This plate carries a 6.2 kg laser head outdoors; ten a year, two a machine. Datum: centre of its top; x across, y along.

Guide webs stand 316 apart in y, 151 wide; M5 guide screws enter the ends at x ±50. The lifting nut bolts to the edge at x -73, y -20 (M5, 18 apart).

On top:
- scanner: M5 at x -39 and 9, y 71; dowels at x -25 and -5, y 68
- laser pedestal 44 x 64 at -30/-108: M4 on 26 x 32, dowels 52 apart; sheds 80 W
- camera at y 97, M3 on 20 square
- case 144 x 312, M4 at x ±68, y ±65 and ±120

Beneath:
- heat sink at y -110.5, M4 on 116 x 82
- central window 90 x 110 x 3, between 2 mm seals

The 6 mm beam starts 75 up and swings 20° in x, 14° in y. Drivers, lamps and leads also screw on, as do the window's frame, a mirror holder (M3 at x ±52, y -10) and a beam dump (M3 at x ±51, y -39). An M16 cable gland sits at -40/112, and a 12 mm distance switch at -27/137.

One plate has to hold the beam's parts in line and pass the laser's heat down, so it is milled from 6061-T6 and anodised black.

The window sets the thickness: 3 mm of glass and two 2 mm seals need a seat 7 deep from below, and a 5 mm lip above makes 12. That also leaves 3.5 mm on each side of the M5 threads in the edges. Under the pedestal 80 W costs only 80 × 0.012 / (167 × 0.0028) = 2 K.

It measures 146 x 315.8, which gives 0.1 mm to each guide web. The top edges have a 1 mm chamfer to lead it in. The opening is 80 x 100; at the plate's underside the beam reaches 87 × tan 20° + 3 = 35 mm from the middle, inside the 40.

Reamed holes for dowels place scanner and pedestal; screws only clamp them. The window's seat and the holes beneath are cut in one set-up, those on top in another, and those in the edges are drilled in a jig.

The part in CadQuery (millimetres):

```python
"""Optical base."""

import cadquery as cq

FOAM = 2
PROFILE = 40
MEMBER_Y = 180
FRAME_IN = MEMBER_Y - PROFILE / 2
HANGER = (155, 20, 2)
GUIDE_X = -50
LIFT_AT = (-98, -20)
BASE_PLAY, BASE_LEAD_IN = 0.1, 1  # play to each guide web; chamfer on the top edges
BASE = (146, 2 * (FRAME_IN - HANGER[2] - BASE_PLAY), 12)
CASE_FLANGE = (144, 312, 6)
MIRROR_GAP = 30
LENS_Y = -40
SOURCE_GAP = 36
DIODE = (44, 64, 44)
DIODE_Y = LENS_Y - SOURCE_GAP - DIODE[1] / 2
SINK = (130, 92, 46)
SINK_Y = -110.5
BLOCK_X = (-49, 19)
BLOCK_Y = (-16, 22, 56, 80)
APERTURE, WINDOW, WINDOW_FRAME = (80, 100, 7), (90, 110, 3), (108, 128, 3)
DUMP_Y = -56
DUMP_FOOT = (43, 58, 24)
WINDOW_SEAT, WINDOW_SEAT_DEPTH = (WINDOW[0] + 0.6, WINDOW[1] + 0.6, 7), WINDOW[2] + 2 * FOAM
CAMERA_Y = 97
LIGHT_AT = (64, 8)
SCAN_DRIVER_AT, LASER_DRIVER_AT, BASE_GLAND_AT, GROUND_SWITCH_AT = (28, -99), (40, 100), (-40, 112), (-27, 137)
LEAD_CLIP_Y = (85, 0, -85)
LIGHT_CLIP_AT = (38, 112)
UP = (0, 0, 1)
DOWN = (0, 0, -1)
OUT = (1, 0, 0)
IN = (-1, 0, 0)
PITCH = {3: 0.5, 4: 0.7, 5: 0.8}
CLEAR = {3: 3.4, 4: 4.5, 5: 5.5}
TIGHT = 0.02
TAP_RUNOUT = 2.5  # pitches of drilled hole under a blind thread


def grid(xs, ys, zs):
    return [(x, y, z) for x in xs for y in ys for z in zs]


def pair(half, middle=0):
    return (middle - half, middle + half)


def bore(body, at, way, d, depth):
    """Cuts one cylinder at each place of a row."""
    tools = [cq.Solid.makeCylinder(d / 2, depth, cq.Vector(*p), cq.Vector(*way)) for p in at]
    return body.cut(cq.Compound.makeCompound(tools))


def drill(body, *rows):
    """Cuts rows of holes in the body."""
    for at, way, d, depth, kind in rows:
        body = bore(body, at, way, d, depth)
        if kind == "tapped":
            body = bore(body, at, way, d - PITCH[d], depth + TAP_RUNOUT * PITCH[d])
    return body


def rounded(width, height, radius, z, depth):
    """A block with rounded upright edges, from z upwards."""
    return cq.Workplane("XY", origin=(0, 0, z)).rect(width, height).extrude(depth).edges("|Z").fillet(radius)


GUIDE_Z = -BASE[2] / 2  # height of the guide screws
CASE_SCREWS = grid(pair(CASE_FLANGE[0] / 2 - 4), (-120, -65, 65, 120), [0])
BLOCK_FOOT_Y = sum(BLOCK_Y[2:]) / 2
BLOCK_SCREWS = grid(pair(24, sum(BLOCK_X) / 2), [BLOCK_FOOT_Y + 3], [-BASE[2]])
BLOCK_DOWELS = grid(pair(10, sum(BLOCK_X) / 2), [BLOCK_FOOT_Y], [0])
PEDESTAL_SCREWS = grid(pair(13, -MIRROR_GAP), pair(16, DIODE_Y), [-BASE[2]])
DIODE_DOWELS = grid([-MIRROR_GAP], pair(26, DIODE_Y), [0])
SINK_SCREWS = grid(pair(SINK[0] / 2 - 7), pair(SINK[1] / 2 - 5, SINK_Y), [-BASE[2]])
DUMP_SCREWS = grid(pair(51), [DUMP_Y + DUMP_FOOT[2] - 7], [0])
SCAN_DRIVER_SPAN, LASER_DRIVER_SPAN, LIGHT_SPAN = 74, 64, 128
FRAME_SCREWS = (grid(pair(WINDOW_FRAME[0] / 2 - 4.5), pair(30), [-BASE[2]])
                + grid(pair(20), pair(WINDOW_FRAME[1] / 2 - 4.5), [-BASE[2]]))
HOLDER_SCREWS = grid(pair(52), [-10], [0])

# rows of holes: places, way, diameter, depth, kind
# kind: plain; reamed or threaded (through); tapped (blind)
BASE_CASE_HOLES = (CASE_SCREWS, DOWN, 4, 8, "tapped")
BASE_DRIVER_HOLES = ([(x, y + s * span / 2, 0) for (x, y), span in ((SCAN_DRIVER_AT, SCAN_DRIVER_SPAN), (LASER_DRIVER_AT, LASER_DRIVER_SPAN)) for s in (-1, 1)],
                     DOWN, 4, 8, "tapped")
BASE_HOLDER_HOLES = (HOLDER_SCREWS + DUMP_SCREWS, DOWN, 3, 6, "tapped")
BASE_DOWEL_HOLES = (BLOCK_DOWELS + DIODE_DOWELS, DOWN, 4 - TIGHT, BASE[2], "reamed")
BASE_BLOCK_HOLES = (BLOCK_SCREWS, UP, CLEAR[5], BASE[2], "plain")
BASE_PEDESTAL_HOLES = (PEDESTAL_SCREWS, UP, CLEAR[4], BASE[2], "plain")
BASE_PEDESTAL_SINKS = (PEDESTAL_SCREWS, UP, 8, 4.5, "plain")
BASE_SINK_HOLES = (SINK_SCREWS, UP, 4, 7.5, "tapped")
BASE_CAMERA_HOLES = (grid(pair(10), pair(10, CAMERA_Y), [-BASE[2]]), UP, CLEAR[3], BASE[2], "plain")
BASE_FRAME_HOLES = (FRAME_SCREWS, UP, 3, 7, "tapped")
BASE_LIGHT_HOLES = (grid(pair(LIGHT_AT[0]), pair(LIGHT_SPAN / 2, LIGHT_AT[1]), [-BASE[2]]), UP, 4, 7, "tapped")
BASE_GLAND = ([(*BASE_GLAND_AT, -BASE[2])], UP, 16, BASE[2], "threaded")
BASE_SWITCH_HOLE = ([(*GROUND_SWITCH_AT, -BASE[2])], UP, 12.3, BASE[2], "plain")
BASE_SLIDE_HOLES = [(grid(pair(GUIDE_X), [s * BASE[1] / 2], [GUIDE_Z]), (0, -s, 0), 5, 14.5, "tapped") for s in (-1, 1)]
BASE_CLIP_HOLES = [(grid([BASE[0] / 2], LEAD_CLIP_Y, [-BASE[2] / 2]), IN, 3, 6, "tapped"), ([(*LIGHT_CLIP_AT, -BASE[2])], UP, 3, 6, "tapped")]
BASE_NUT_HOLES = (grid([-BASE[0] / 2], pair(9, LIFT_AT[1]), [-BASE[2] / 2]), OUT, 5, 11.5, "tapped")
BASE_HOLES = [BASE_CASE_HOLES, BASE_DRIVER_HOLES, BASE_HOLDER_HOLES, BASE_DOWEL_HOLES, BASE_BLOCK_HOLES, BASE_PEDESTAL_HOLES, BASE_CAMERA_HOLES, BASE_FRAME_HOLES,
              BASE_LIGHT_HOLES, BASE_PEDESTAL_SINKS, BASE_SINK_HOLES, BASE_GLAND, BASE_SWITCH_HOLE, BASE_NUT_HOLES, *BASE_SLIDE_HOLES, *BASE_CLIP_HOLES]


def make_optical_base():
    body = (
        cq.Workplane("XY")
        .box(*BASE, centered=(True, True, False))
        .translate((0, 0, -BASE[2]))
        .faces(">Z").edges().chamfer(BASE_LEAD_IN)
        .cut(rounded(*APERTURE, -BASE[2], BASE[2]))
        .cut(rounded(*WINDOW_SEAT, -BASE[2], WINDOW_SEAT_DEPTH))
    )
    return drill(body, *BASE_HOLES)


result = make_optical_base()
```
